A lifting door on a coating machine is caught by a small hydraulic damper on each side as it falls shut. This part holds one damper on the welded steel frame.

- The damper stands upright and has an M12 x 1 thread along its body, from 72 mm below to 32 mm above the datum. The datum is the top face of a steel box tube 88.9 mm wide, its corners rounded to 4.5 mm.
- Its axis lies 8.4 mm inboard of that tube's side face.
- A rail stands on the same top face, from 40 mm outboard of the axis.
- The door's arm comes down to 41 mm above the datum. The damper's lock nut, 18 mm across flats and 6 mm high, must fit under it.
- The damper takes 5 J in 10 mm. Allow for twice the mean force.
- Indoors, painted with the frame. 120 a year.

The mean force is 5 J / 10 mm = 500 N, so I design for 1,000 N, straight down. That suggests a lug that lies on top of the tube and reaches out past its face: the tube then carries the push where its flat top begins, 8.4 + 4.5 = 12.9 mm from the axis, and the weld only holds the tail down.

A piece of mild steel flat bar, 38.1 x 12.7 mm, sawn to 50 mm, does this and welds to the frame without special care. The M12 x 1 hole is 12 mm from the inner end. That leaves 29.6 mm over the tube, 25.1 mm of it on the flat, and 2 mm before the rail. No bead fits in those 2 mm, so the lug is welded along both sides. The pull on these welds grows toward the tail and acts about two-thirds of the way along: 1,000 x 12.9 / (25.1 x 2/3) = 770 N, which is little for two 25 mm fillets.

Bending where the flat begins is 1,000 x 12.9 / (38.1 x 12.7² / 6) = 13 MPa, so strength doesn't set the thickness. The thread does: 12.7 mm gives the damper about a full diameter of engagement. With the nut on top the stack is 18.7 mm high, well under the arm. The hole is drilled in a jig.

The part in build123d (millimetres):

```python
"""Stop lug."""

from functools import cache
from build123d import *

DOWN = (0, 0, -1)
STOP_LUG = (50, 38.1, 12.7)


def both(v):
    return (-v, v)


def facing(point, way):
    """A place at the point whose z points the given way."""
    return Plane(point, z_dir=way).location


def block(xs, ys, zs, mode=Mode.ADD):
    with Locations(tuple(sum(v) / 2 for v in (xs, ys, zs))):
        Box(*(abs(v[1] - v[0]) for v in (xs, ys, zs)), mode=mode)


def pegs(points, way, d, length, mode=Mode.ADD):
    with Locations(*[facing(p, way) for p in points]):
        Cylinder(d / 2, length, align=(Align.CENTER, Align.CENTER, Align.MIN), mode=mode)


def holes(points, into, d, depth):
    pegs(points, into, d, depth, Mode.SUBTRACT)


@cache
def make_stop_lug():
    with BuildPart() as lug:
        length, width, t = STOP_LUG
        block((-12, length - 12), both(width / 2), (0, t))
        holes([(0, 0, t)], DOWN, 12, t)  # M12 x 1
    return lug.part


result = make_stop_lug()
```
